- One of two fixed plates between which a leg brace's knee hinge turns. It holds the adjustable end stops.
- Datum: pivot axis; 0° points forward, 90° up the thigh.
- Pivot: 8 mm journal, without slack.
- Thigh bar: 4 mm rivets at (10, 46) and (27, 38.5) mm.
- Two stop keys of 3 × 3 mm section pass through the plate, between radii 24.5 and 27.5 mm. One can be set at 0, -15, -30 or -45°, the other at 105, 120, 135 or 150°. Pressed 3.6 mm inward, a key must slide from one setting to the next.
- A dial scale stands on two 2.5 mm pegs, 17 mm from the axis, at 52.5° and opposite.
- A dial cover turns round the plate with its inner wall at radius 33.8 mm below the axis.
- Worst load: a stalled drive's 71 N·m on one hinge, half of it on this plate, so 1.4 kN on a key.
- Gap between its neighbours: 3.15 mm. 20 a year.

A key pushing 1.4 kN sideways in a 3 mm plate calls for a strong alloy, so the plate is 7075-T6. It is laser-cut, with the pivot hole reamed to 8 mm, because a cut edge is too rough for the journal. The pivot is glued in, which takes up the last 0.07 mm.

Each key gets an arc slot between radii 20.9 and 24.2 mm, with four notches in its outer edge. Pressed in, the key runs along the slot; released, it drops into a notch. The notches are 3.3 mm wide with round ends, in which the key's corners seat, so it doesn't rattle and the root has no sharp corner.

The land between two notches is about 3.7 mm wide at its root. There 1.4 kN gives roughly 125 MPa of shear, with bending on top, against a yield of 503 MPa. The peak at the notch's skin is still to be tested. A rim of 5 mm remains outside the notches, within a disc of 33.5 mm radius. A lug runs up from the disc to the two rivets.

The part in CadQuery (millimetres):

```python
"""Outer knee plate."""

import math
import cadquery as cq

SIDES = (-1, 1)  # the dial scale's two pegs, opposite each other across the axis
RIVET_HOLE = 4.2
FORK_PLATE = 3
FORK_RADIUS = 33.5
FORK_LUG = [(1, 20), (2, 56), (35, 42.5), (31.5, 5)]
LUG_ROUNDING = 4
THIGH_RIVETS = [(10, 46), (27, 38.5)]
PIVOT_D = 8
STOP_SLOT = (20.9, 24.2)
NOTCH_FLOOR = 27.5
NOTCH_PITCH = 15
STOP_KEY = 3
KEY_PLAY = 0.3
STOP_ANGLES, STOP_SWINGS = (0, 105), (-45, 45)  # the outermost notches, which give the knee its whole range, and how far each stop can be set from there
SCALE_TURN = 52.5
SCALE_POSTS = 17
PEG_D = 2.5
NOTCHES = [[angle + swing * k * NOTCH_PITCH / abs(swing) for k in range(abs(swing) // NOTCH_PITCH + 1)] for angle, swing in zip(STOP_ANGLES, STOP_SWINGS)]


def polar(radius, angle):
    return (radius * math.cos(math.radians(angle)), radius * math.sin(math.radians(angle)))


def sector(inner, outer, start, end, margin=0):
    """Part of a ring; its ends lie parallel to two radii, the margin beyond them."""
    middle = (start + end) / 2
    more_inner, more_outer = [math.degrees(math.asin(margin / radius)) for radius in (inner, outer)]
    return (
        cq.Workplane("XY")
        .moveTo(*polar(inner, start - more_inner))
        .threePointArc(polar(inner, middle), polar(inner, end + more_inner))
        .lineTo(*polar(outer, end + more_outer))
        .threePointArc(polar(outer, middle), polar(outer, start - more_outer))
        .close()
        .extrude(FORK_PLATE)
    )


def fork_plate():
    """A disc with a lug for the thigh bar, and for each stop a slot with notches in its outer edge; the key's corners seat in their round ends."""
    width = STOP_KEY + KEY_PLAY
    crown = NOTCH_FLOOR - math.sqrt(width ** 2 - STOP_KEY ** 2) / 2
    lug = (
        cq.Workplane("XY")
        .polyline(FORK_LUG)
        .close()
        .extrude(FORK_PLATE)
        .edges("|Z")
        .edges(">X or >Y")
        .fillet(LUG_ROUNDING)
    )
    notch = (
        cq.Workplane("XY")
        .moveTo(crown - STOP_KEY - 1, -width / 2)
        .lineTo(crown, -width / 2)
        .threePointArc((crown + width / 2, 0), (crown, width / 2))
        .lineTo(crown - STOP_KEY - 1, width / 2)
        .close()
        .extrude(FORK_PLATE)
    )
    body = cq.Workplane("XY").circle(FORK_RADIUS).extrude(FORK_PLATE).union(lug)
    for notches in NOTCHES:
        body = body.cut(sector(*STOP_SLOT, min(notches), max(notches), width / 2))
        for angle in notches:
            body = body.cut(notch.rotate((0, 0, 0), (0, 0, 1), angle))
    return body


result = (
    fork_plate()
    .faces(">Z")
    .workplane(origin=(0, 0, 0))
    .hole(PIVOT_D)
    .pushPoints(THIGH_RIVETS)
    .hole(RIVET_HOLE)
    .pushPoints([polar(side * SCALE_POSTS, SCALE_TURN) for side in SIDES])
    .hole(PEG_D + KEY_PLAY)
)
```
